A hydraulic cylinder closes a clamping die through a rocker built from two equal side plates. Design the plate. Datum: the pivot axis; x points away from the die, z up.

- At the pivot, both plates hold one bronze bush, 33 mm outside.
- Upper pin at x 20, z 105; lower pin at x −31, z −80. Both are hardened, 20 mm in diameter, and must sit firmly in the plates.
- A link (upper pin) and the cylinder's eye (lower pin), each 19 mm thick, work between the plates, which stand 20 mm apart.
- Peak force: 21 kN at the upper pin, roughly along x, shared by the two plates.
- The rocker swings about 22° at every clamping.
- A fixed plate lies 141.8 mm above the pivot. Walls stand 42 mm outside the gap.
- Two rockers a machine: 240 plates a year.

What matters is three accurate, parallel holes in a stiff plate. The outline is laser-cut from 16 mm C45, and the holes are then bored to size, 0.03 mm under pins and bush for a press fit. Small chamfers at both faces start the pins straight.

The plate is widest at the pivot, where the moment peaks. There it measures about 74 mm across, with 20 mm of metal on each side of the 33 mm hole. Each plate takes 10.5 kN at 106 mm, or 1.11 kN·m, on a section of 13,200 mm³: 84 MPa. Toward the pins the moment fades, and so does the width.

The ends are rounded to 18 mm. The upper end stays within 133 mm of the pivot at any angle, so it clears the fixed plate above throughout the swing. The outline slants with the pins, which are not in line with the pivot.

CAD program (build123d, mm):

```python
"""Rocker cheek. It is drawn with the pivot axis at x 456, z 640, and its middle plane at y 0."""

from build123d import *

T16 = 15.88
PRESS = 0.03
LEAD_IN = 1
X = Vector(1, 0, 0)
Y = Vector(0, 1, 0)
CUT = Mode.SUBTRACT
PIVOT = (456, 640)
TOP_PIN = (476, 745)
LOW_PIN = (425, 560)
PIN_D = 20
ROCKER_BUSH = (33, 50)


def about(middle, width):
    return middle - width / 2, middle + width / 2


def ends(span):
    """A span is (from, to), or a width about zero."""
    return sorted(span) if isinstance(span, (tuple, list)) else about(0, span)


def across(axis, offset):
    """The sketch plane across an axis: (y, z) across X, (x, z) across Y, (x, y) across Z."""
    return Plane.YZ.offset(offset) if axis == X else Plane.XZ.offset(-offset) if axis == Y else Plane.XY.offset(offset)


def rod(d, axis, spots, span, mode=Mode.ADD):
    """Round bosses along an axis, at one spot or a list of them."""
    low, high = ends(span)
    with BuildSketch(across(axis, low)) as sketch:
        with Locations(*(spots if isinstance(spots, list) else [spots])):
            Circle(d / 2)
    extrude(sketch.sketch, high - low, dir=axis, mode=mode)


def bore(d, axis, spots, span):
    rod(d, axis, spots, span, CUT)


def prism(corners, axis, span, mode=Mode.ADD):
    """An extruded outline; a corner's third number is its radius."""
    low, high = ends(span)
    with BuildSketch(across(axis, low)) as sketch:
        Polygon(*[c[:2] for c in corners], align=None)
        for radius in sorted({c[2] for c in corners if len(c) > 2 and c[2]}):
            fillet([sketch.vertices().sort_by_distance((*c[:2], 0))[0] for c in corners if c[2:] == (radius,)], radius)
    extrude(sketch.sketch, high - low, dir=axis, mode=mode)


def lead_ins(d, axis, spots, span, size=LEAD_IN, sides=(0, 1), deep=None):
    """Lead-in chamfers at the low (0) and high (1) end of bores."""
    for side in sides:
        with Locations(*[Plane(across(axis, ends(span)[side]).from_local_coords(spot), z_dir=axis * (1 - 2 * side)).location for spot in (spots if isinstance(spots, list) else [spots])]):
            Cone(d / 2 + size, d / 2 - size, 2 * (deep or size), align=(Align.CENTER, Align.CENTER, Align.MIN), mode=CUT)


with BuildPart() as part:
    prism([(394, 545, 18), (440, 528, 18), (494, 634, 40), (501, 765, 18), (457, 772, 18), (420, 650, 40)], Y, T16)
    for d, spots in ((PIN_D - PRESS, [TOP_PIN, LOW_PIN]), (ROCKER_BUSH[0] - PRESS, PIVOT)):
        bore(d, Y, spots, T16)
        lead_ins(d, Y, spots, T16, LEAD_IN / 2)

result = part.part
```
